We need the piece that seals a live pin to the end of an alumina tube in a vacuum feedthrough.

Zero is the tube's end face, positive towards the vacuum. The tube is 2.2 mm across with a 0.15 mm end chamfer, and is metallised on its outside from −0.9 to 0. Its 1 mm bore is too rough to seal in. The pin, 0.79 mm across, comes out on the axis and runs on to 8.8. Around you is an earthed skirt, 3.9 mm inside, ending at 2.3; keep 0.4 mm from it and stay inside it.

The pin pulls away from the tube with 12 N. Its bare tail will sometimes be knocked sideways, and that must not crack the seal. The line carries 375 V DC. All joints are made in one 820 °C vacuum furnace run, followed by 450 °C bakes in service. Yearly need: 2,000.

The seal has to grip the outside of the tube, so the part is a cup with a hub. Kovar expands nearly like alumina and stands the furnace. It is turned from bar, with the cup and the pin hole cut in one chucking so that they share an axis, then nickel plated for the filler.

The cup is 2.28 mm inside and 0.9 deep, a 0.04 braze gap each side. Beyond the tube's chamfer 0.75 of land remains: 12 N / 5.2 mm² = 2.3 MPa. A 0.1 corner radius fits inside that chamfer. The cup's 2.9 outside leaves 0.5 to the skirt.

The hub is 1.4 across, with a 0.85 hole brazed to the pin over 1.5 mm: 12 / 3.7 = 3.2 MPa. Its bending section is about five times the pin's, so a knocked tail bends beyond the hub instead of in the seal. It ends 0.8 inside the skirt's rim.

CAD program (OpenSCAD, mm):

```openscad
// Pin cap. z = 0 is the cup's mouth, 0.9 before the tube's end face; +z points towards the vacuum.

$fn = 96;

SEAT_R = 0.1;  // corner at the cup's floor
INSULATOR_D = 2.2;
BRAZE_PLAY = 0.08;  // on the diameter, for metallising, nickel and filler
LAND_D = INSULATOR_D + BRAZE_PLAY;  // braze land on the insulator, the alumina tube
LAND_L = 0.9;
CUP_D = 2.9;
CUP_L = 1.25;
HUB_D = 1.4;
HUB_BORE = 0.85;  // braze land on the pin
HUB_L = 1.5;
CAP_L = LAND_L + HUB_L;
eps = 0.01;

// Bore of diameter d and depth l from z = 0, with a rounded corner at its floor.
module seat(d, l) {
    rotate_extrude()
        hull() {
            translate([0, -eps]) square([d / 2, l - SEAT_R + eps]);
            square([d / 2 - SEAT_R, l]);
            translate([d / 2 - SEAT_R, l - SEAT_R]) circle(SEAT_R);
        }
}

difference() {
    union() {
        cylinder(d = CUP_D, h = CUP_L);
        cylinder(d = HUB_D, h = CAP_L);
    }
    translate([0, 0, -eps]) cylinder(d = HUB_BORE, h = CAP_L + 2 * eps);
    seat(LAND_D, LAND_L);
}
```
